Please design the cross member at the back of a welding machine's cabinet. One lies above and one below the rear opening, 710 mm wide between 50 mm square legs. That makes 400 a year.

The rear panel, about 6 kg with its fan, lies against the outside. Its M5 screws are at ±105 and ±315 mm from the middle, 25 mm beyond the opening's edge.

Two bearers under the deck end on the upper member, at ±250 mm. Half of some 375 kg of press, frame and table comes to the back, 920 N at each bearer.

A copper coil's foot is screwed onto the upper member's top with two M5 screws, 87 and 107 mm from the middle toward the cabinet's right and 31 mm in from the outside.

The inside can't be reached after welding. The frame is washed, and the lower member must not hold water.

Two bearers press on the upper rail with 920 N each, 105 mm from its ends. In 50 x 50 x 2.5 mm square tube that gives 920 x 105 / 6,300 = 15 N/mm² at a coil hole, so S235 has ample reserve. The tube is sawn to 710 mm, welded between the legs and powder coated with the cabinet. Its 50 mm match the legs, so the panel lies on one flat face.

The panel's four holes run along the middle of the outside wall. They are 7 mm wide and take M5 rivet nuts, because 2.5 mm of wall holds only three turns of thread and no loose nut can be held inside.

Two more 7 mm holes, 20 mm apart in the face away from the opening, take the coil's foot on the upper rail. The lower rail is the same part turned over. There these two holes point down and let the wash water out.

The model, in OpenSCAD:

```openscad
// Rear rail. The two holes in its -Y face take the matching coil's foot in the upper rail, and drain the lower one.

$fn = 96;

eps = 0.1;

RIVET_HOLE = 7;
BASE_W = 810;
BASE_D = 1050;
TUBE = 50;
TUBE_WALL = 2.5;
TUBE_R = 4;
OPEN_W = BASE_W - 2 * TUBE;
REAR_SCREW_X = row(4, 210);
STRAP_SCREWS = [[-10, 0], [10, 0]];
MATCH_Y = 1019;
MATCH_FOOT_X = 97;
MATCH_SCREWS = about([MATCH_FOOT_X, MATCH_Y], STRAP_SCREWS);

function row(count, pitch, middle = 0) =
    [for (k = [0 : count - 1]) middle + (k - (count - 1) / 2) * pitch];

function about(centre, points) = [for (p = points) centre + p];

module rounded_square(size, r) {
    offset(r = r) square(size - 2 * r, center = true);
}

module holes(d, start, end, at) {
    for (p = at)
        translate([p[0], p[1], start]) cylinder(d = d, h = end - start);
}

// Along X about its middle.
module square_tube(length) {
    rotate([90, 0, 90])
        linear_extrude(length, center = true)
            difference() {
                rounded_square(TUBE, TUBE_R);
                rounded_square(TUBE - 2 * TUBE_WALL, TUBE_R - TUBE_WALL);
            }
}

module cover_rail(opening, xs) {
    difference() {
        square_tube(opening);
        holes(RIVET_HOLE, 0, TUBE / 2 + eps, [for (x = xs) [x, 0]]);
    }
}

difference() {
    cover_rail(OPEN_W, REAR_SCREW_X);
    rotate([90, 0, 0])
        holes(RIVET_HOLE, 0, TUBE / 2 + eps, about([0, TUBE / 2 - BASE_D], MATCH_SCREWS));
}
```
